When a fitter changes the H13 filter in our booth, both hands are needed for the clamps. The filter must stand in place by itself until then, and sit centred on its seat.

The filter is 630 square, 69 deep and weighs 3.7 kg. Makers deliver it at that size or up to 2 under. It stands upright against a flat vertical seat of 2.5 mm stainless, with a foam gasket between them, 6 thick before clamping. One guide goes at the middle of each side, the same piece all round.

From the filter's edge outward, the seat is free for 23 mm; then another sheet begins. Clamp posts, 10 across, stand 150 to either side of each guide's middle.

The air here is filtered, so no plating and nothing that sheds. 1,200 a year.

The lowest guide sets the size. Before clamping, the filter's centre of mass lies 6 + 34.5 = 40.5 out from the seat. A ledge shorter than that would let the filter tip out, so I make it 60 long.

An angle does the job, laser-cut and folded once from 1.0 stainless 304. It is 150 long, which leaves 70 to the nearest post on each side. The full 37 N at 40.5 gives 1,500 N mm at the bend; over a section of 150 x 1 that is 60 MPa, well under the 210 MPa at which 304 yields.

The foot is 20 wide and fits the 23 of free seat. It is flat and plain, for spot welds, so no screw or nut stands in the clean air.

The model, in CadQuery:

```python
"""Filter guide. Four stand round the HEPA filter; the lowest reaches past its centre of mass, so that it stands unclamped."""

import cadquery as cq

T = 1
RIB = 20
GUIDE_L = 150
GUIDE_DEEP = 60

length = GUIDE_L
foot = RIB
leg = GUIDE_DEEP
t = T

# Section of bent sheet: the inside radius is t
result = (
    cq.Workplane("YZ")
    .moveTo(foot, 0)
    .lineTo(2 * t, 0)
    .tangentArcPoint((0, -2 * t), relative=False)
    .lineTo(0, -leg)
    .lineTo(t, -leg)
    .lineTo(t, -2 * t)
    .tangentArcPoint((2 * t, -t), relative=False)
    .lineTo(foot, -t)
    .close()
    .extrude(length / 2, both=True)
)
```
